Please design the long wall that closes one side of a crop-spraying drone's body against spray and dust. Measured from its middle, the 3 mm plates above and below have slots at ±45 and ±135 mm. Each slot is 2.3 mm wide with round ends, 16 mm between the end centres. The plates stand 50 mm apart, and the arm blocks at the ends leave 345 mm between them. Those blocks carry the flight and landing loads, so the wall has none to bear. It stays with the lower plate when the upper one is taken off. Nothing may stand out of the plates' outer faces. 300 are needed a year, and mass counts.

With no load to carry, the wall can be thin: 2 mm phenolic laminate, routed flat. It is 343 mm long, which leaves about 1 mm to the arm block at each end, and 50 mm high between its shoulders.

Four tabs on each long edge fit the slots and keep the thin sheet straight along its length. They are 16 mm wide and 2.8 mm long, 0.2 mm short of the plates' outer faces. The 0.3 mm of play across the slot leaves room for adhesive in the lower plate.

Each tab tip has 1 mm chamfers, as the upper plate must be lowered over all of them together. Reliefs of 3.2 mm at the tab roots clear away the radius that the cutter would leave, so the shoulders sit flat on both plates. The panel is symmetrical and cannot be fitted the wrong way round.

The laminate alone would not keep spray and dust out. The gap at each end is an open slit about 1 mm wide and 50 mm high, and the 16 reliefs leave half-round holes 3.2 mm wide and 1.6 mm deep beside the tabs. So once the wall is bonded to the lower plate, all of them are filled with neutral-cure silicone: the slits from inside and over their full height, with the bead lapping onto wall and arm block, and the reliefs flush with the shoulders. The silicone cures before the upper plate goes on, so that it does not stick to that plate, which still lifts off. It adds about 1 g.

The model, in CadQuery:

```python
"""Side panel."""

import cadquery as cq

ARM_Z = 387
BODY_H = 56
PLATE_T = 3
PANEL_T = 2
BELLY_Z, DECK_Z = ARM_Z - BODY_H / 2, ARM_Z + BODY_H / 2
FLOOR_Z, CEILING_Z = BELLY_Z + PLATE_T, DECK_Z - PLATE_T
ROOM_H = CEILING_Z - FLOOR_Z
SIDE_PANEL_L = 343
SIDE_TABS = (-135, -45, 45, 135)
TAB_W = 16
TAB_H = 2.8
TAB_RELIEF = 3.2
TAB_LEAD = 1
length = SIDE_PANEL_L
tabs = SIDE_TABS

edge = ROOM_H / 2
tip = edge + TAB_H
half_w = TAB_W / 2
relief_r = TAB_RELIEF / 2

# clockwise from the top left corner: the top edge, then the bottom edge
outline = cq.Workplane("XY").moveTo(-length / 2, edge)
for s in (1, -1):
    for x in tabs:
        left, right = x - half_w, x + half_w
        outline = (
            outline.lineTo(s * (left - TAB_RELIEF), s * edge)
            # corner reliefs, filled with silicone at assembly
            .threePointArc((s * (left - relief_r), s * (edge - relief_r)), (s * left, s * edge))
            .lineTo(s * left, s * (tip - TAB_LEAD))
            .lineTo(s * (left + TAB_LEAD), s * tip)
            .lineTo(s * (right - TAB_LEAD), s * tip)
            .lineTo(s * right, s * (tip - TAB_LEAD))
            .lineTo(s * right, s * edge)
            .threePointArc((s * (right + relief_r), s * (edge - relief_r)), (s * (right + TAB_RELIEF), s * edge))
        )
    outline = outline.lineTo(s * length / 2, s * edge)
    if s == 1:
        outline = outline.lineTo(length / 2, -edge)

wall = outline.close().extrude(PANEL_T)

result = wall
```
